An autopilot has to sit near the balance point of a small survey aircraft, right above the battery's bay. Design the platform for it. The datum is the axis of the wing's joiner, a 20 mm tube across the fuselage; x runs aft from it.

The autopilot weighs 40 g and measures 50 mm along the fuselage by 34 mm across. It stands on a foam pad of the same outline, and its plugs point to both sides. Their leads drop down the fuselage walls, which are 47 mm off centre.

Ledges on both walls, level with the tube's underside, begin 32 mm off centre. There are two on each wall, each 8 mm long, with the wall free between them. They have holes for 2.2 mm screws at x 18 and 48, 35.5 mm off centre. The battery slides underneath, up to ledge height. A bulkhead stands at x 73. Launch reaches 5 g, the air can be damp, and 30 are built a year.

The load is tiny: 0.04 x 9.81 x 5 = 2 N. What matters is a flat seat that leaves the battery's room free and lets the leads past.

A 3 mm plywood plate, laser-cut and varnished, lies on top of the ledges, so nothing hangs into the bay. Its middle is 52 x 44 mm, which holds the whole pad. From there four arms, 8 mm wide, reach out to the screws.

The arms are the point of the shape. A plain rectangle as wide as the ledges would close the way down. Between the arms of each side 22 mm stays open, right beside the plugs, and the leads drop there.

The front edge lies at x 13, which leaves nearly 5 mm to the round of the joiner. The rear edge, at x 65, stands 8 mm off the bulkhead. The screw holes are 2.5 mm. A 26 x 16 mm window in the middle saves a little weight under the foam.

The model, in FreeCAD:

```python
"""Avionics deck. Four arms reach the ledges; the looms drop between them.

Here x runs forward, and the joiner's axis is at x = 480; z = 0 is the top of the ledges."""

import math

import FreeCAD as App
import Part
from FreeCAD import Vector

TAPPING_CLEAR = 2.5
PLY = 3
DECK_X = 441
DECK_SIZE = (52, 44)
DECK_ARM = 8
DECK_SCREWS = [(x, y) for x in (432, 462) for y in (-35.5, 35.5)]


def rounded_plate(length, width, radius):
    plate = Part.makeBox(length, width, PLY, Vector(DECK_X - length / 2, -width / 2, 0))
    corners = [e for e in plate.Edges if e.BoundBox.ZLength > PLY / 2]
    return plate.makeFillet(radius, corners)


def arm(x, y):
    """An arm from the deck's side to its round end about the screw."""
    r = DECK_ARM / 2
    side = math.copysign(DECK_SIZE[1] / 2, y)
    tip = y + math.copysign(r, y)
    a, b = Vector(x - r, side, 0), Vector(x + r, side, 0)
    c, d = Vector(x + r, y, 0), Vector(x - r, y, 0)
    outline = Part.Wire([
        Part.LineSegment(a, b).toShape(),
        Part.LineSegment(b, c).toShape(),
        Part.Arc(c, Vector(x, tip, 0), d).toShape(),
        Part.LineSegment(d, a).toShape(),
    ])
    return Part.Face(outline).extrude(Vector(0, 0, PLY))


deck = rounded_plate(*DECK_SIZE, 1)
deck = deck.multiFuse([arm(x, y) for x, y in DECK_SCREWS]).removeSplitter()
deck = deck.cut(rounded_plate(26, 16, 6))
for x, y in DECK_SCREWS:
    deck = deck.cut(Part.makeCylinder(TAPPING_CLEAR / 2, PLY + 2, Vector(x, y, -1)))

result = deck
Part.show(result)
```
